- Flanged rail wheel of a coil car: 24 kN at 8 m/min, 340 N m when driven. 36 a year.
- Datum: the hub's inner face, against a spacer of 64 on the axle.
- Axle: 54.96 in diameter, ending 61 from the datum and riding 90 above the rail.
- Rail: flat, from 30 to 70 from the datum. The flange runs on its inner side with 2 mm of play.
- Fastening to the axle: a keyless locking assembly 55 × 85, 26 deep, with a flange 91 × 8 and screw heads 8 high. It is tightened from outside, and nothing may stand out beyond the wheel.
- A fourth wheel, made from the same turned blank, carries a gear with a bore of 105 on the inner 16 mm.
- About 600,000 loaded turns, in scale dust.

The axle's height fixes the tread at 180. About 35 mm of it rests on the rail, so 24 kN gives 3.8 N/mm² on diameter times width, or a contact pressure near 530 MPa. Scale would wear soft steel at that load. The wheel is turned from 42CrMo4 and its tread is hardened to 45 HRC, 3 deep.

The flange is 200 across and 12 thick, and ends 28 from the datum for the 2 mm of play. The tread runs on to 68.

From outside, a recess of 96, 18 deep, hides the locking flange and its screw heads. Behind it a pocket of 85 takes the assembly, and a bore of 55, 20 long, centres the wheel. Both bores are ground. The hub is 104.96 with an undercut at its shoulder, so the gear can seat on the fourth wheel.

The part in CadQuery (millimetres):

```python
"""Wheel."""

import cadquery as cq

RELIEF_R, RELIEF_W = 0.8, 4  # undercut at a ground shoulder
JOURNAL_D = 55
TREAD_D, TREAD_W, WHEEL_FLANGE_D, WHEEL_FLANGE_T = 180, 40, 200, 12
HUB_D, HUB_L, HUB_PLAY = 105, 16, 0.04
WHEEL_W = HUB_L + WHEEL_FLANGE_T + TREAD_W
RECESS_D, RECESS_DEPTH = 96, 18
LOCK_D = 85
LOCK_L = 26
LOCK_SEAT_Z = WHEEL_W - RECESS_DEPTH - LOCK_L - 4


def section(*corners):
    """Half section of a turned piece, from corners (diameter, z) or (diameter, z, radius)."""
    points = [(d / 2, z) for d, z, *_ in corners]
    half = cq.Sketch().polygon(points + points[:1])
    for d, z, radius in [corner for corner in corners if len(corner) == 3]:
        half = half.vertices(cq.selectors.NearestToPointSelector((d / 2, z, 0))).fillet(radius).reset()
    return half


def undercut(d, z, way):
    """Corners of the relief at a shoulder, from the shoulder to the seat, which lies toward way."""
    floor = d - 2 * RELIEF_R
    return [(floor, z, RELIEF_R), (floor, z + way * RELIEF_W / 3), (d, z + way * RELIEF_W)]


tread_z, floor = HUB_L + WHEEL_FLANGE_T, WHEEL_W - RECESS_DEPTH
profile = section((JOURNAL_D + 2, 0), (HUB_D - 2, 0), (HUB_D - HUB_PLAY, 1), *undercut(HUB_D - HUB_PLAY, HUB_L, -1)[::-1], (WHEEL_FLANGE_D - 3, HUB_L),
                  (WHEEL_FLANGE_D, HUB_L + 1.5), (WHEEL_FLANGE_D, tread_z - 3), (WHEEL_FLANGE_D - 3, tread_z - 1.5), (TREAD_D, tread_z, 2),
                  (TREAD_D, WHEEL_W - 3), (TREAD_D - 6, WHEEL_W), (RECESS_D + 1, WHEEL_W), (RECESS_D, WHEEL_W - 0.5), (RECESS_D, floor),
                  (LOCK_D + 1, floor), (LOCK_D, floor - 0.5), (LOCK_D, LOCK_SEAT_Z),  # locking hub 85, H8
                  (JOURNAL_D, LOCK_SEAT_Z), (JOURNAL_D, 1))
wheel = cq.Workplane("XZ").placeSketch(profile).revolve(360, (0, 0, 0), (0, 1, 0))

result = wheel
```
